Inside a drone motor, a sleeve must hold the inner rings of two 6902 bearings (15 mm bore, inner ring 19.2 mm outside) exactly 14 mm apart while an M5 end screw clamps the stack with up to about 5 kN, turning with the 15 mm shaft at up to 3800 rpm. Around it stands a fixed sleeve with a 25 mm bore, over the upper 13 mm of the gap, with a wave spring of 23.5 mm bore in the lowest 1 mm. The shaft, with a 0.5 mm lead-in chamfer, is pushed in only after both bearings are closed over the sleeve, which by then can no longer be reached; 720 are made a year.

A plain ring would do the clamping, but it could drop sideways between the bearings and block the shaft. I therefore add a collar at mid-length, 24.4 mm across and 2 mm wide. In the 25 mm bore around it, it can move only 0.3 mm off the axis, which the shaft's 0.5 mm chamfer picks up. In the middle, the collar also stays well clear of the wave spring.

The body is 18 mm outside, so its ends bear on the inner rings and keep off the seals. The bore is 15.1 mm, which slides over the shaft and leaves the centring to the bearings.

The end faces have 75 mm² to carry 5 kN, or 66 MPa, which 7075 takes easily at a third of steel's weight. All features are round, so it is turned from bar. The length of 14 mm is the size to hold, with both faces parallel, because it sets the bearings' spacing.

The part in CadQuery (millimetres):

```python
"""Inner spacer."""

import cadquery as cq

BEARING_BORE = 15
BEARING_GAP = 14
SPACER_COLLAR = (24.4, 2)  # keeps the inner spacer within 0.3 of the axis until the shaft comes
SPACER_D = 18

INNER_SPACER = (SPACER_D, BEARING_BORE + 0.1, BEARING_GAP)

(d, bore, length), (collar_d, collar_w) = INNER_SPACER, SPACER_COLLAR
low = (length - collar_w) / 2

result = (
    cq.Workplane("XY")
    .circle(d / 2)
    .extrude(length)
    .union(cq.Workplane("XY").workplane(offset=low).circle(collar_d / 2).extrude(collar_w))
    .cut(cq.Workplane("XY").circle(bore / 2).extrude(length))
)
```
